Two people carry our field drone by a grip on each side, and this is the piece their gloved hands close round. The drone weighs 53.5 kg without its load. Allow double for a jerk: 525 N on each grip.

Two aluminium plates, 4.76 mm thick, hang from the frame and hold the grip. Take the midpoint between them as datum: their outer faces are 100 mm to each side. Their lower ends are round, 40 mm across, with the centre 75 mm under the frame. We will bore them to suit your part, but leave at least 4 mm of rim. The joint must be permanent and free of rattle.

It lives outdoors among fertiliser dust and is hosed down. Quantity is 400 a year.

A glove wants a round grip of about 30 mm, and that diameter leaves nearly 5 mm of rim in the 40 mm plate ends. I use 6061 tube, 30 mm by 2 mm, which welds to the aluminium plates.

The worst load at mid-span gives 525 N x 190 mm / 4 = 25 N m. Over 1,155 mm³ that is 22 MPa, low enough for metal softened by welding.

The tube is sawn to 216 mm, so it stands 8 mm past each plate and leaves a ledge for a weld all round. Between the plates, 190 mm stays clear for the hand. It needs no bends or holes. Powder coat goes on after welding and covers the joints too. Ribbed plugs for 30 by 2 mm tube are then pushed into both ends, to keep dust and hose water out of the bore.

The part in build123d (millimetres):

```python
"""Handle bar, lying along z with one end at z = 0; the midpoint between the plates is at z = 108.

HANDLE_Y gives the outer faces of the two plates, measured from the middle of the drone."""

import functools
from build123d import *

CUT = Mode.SUBTRACT
HANDLE_D = 30
HANDLE_Y = (-155, 45)
HANDLE_PAST = 8
LEG_WALL = 2


def barrel(d, z0, z1, places=((0, 0),), mode=Mode.ADD):
    with Locations(*places), Locations((0, 0, (z0 + z1) / 2)):
        Cylinder(d / 2, abs(z1 - z0), mode=mode)


@functools.cache
def ring(bore, outside, length):
    """A plain tube standing on z = 0, or a solid rod if bore is 0."""
    with BuildPart() as part:
        barrel(outside, 0, length)
        if bore:
            barrel(bore, 0, length, mode=CUT)
    return part.part


HANDLE_L = HANDLE_Y[1] - HANDLE_Y[0] + 2 * HANDLE_PAST

result = ring(HANDLE_D - 2 * LEG_WALL, HANDLE_D, HANDLE_L)
```
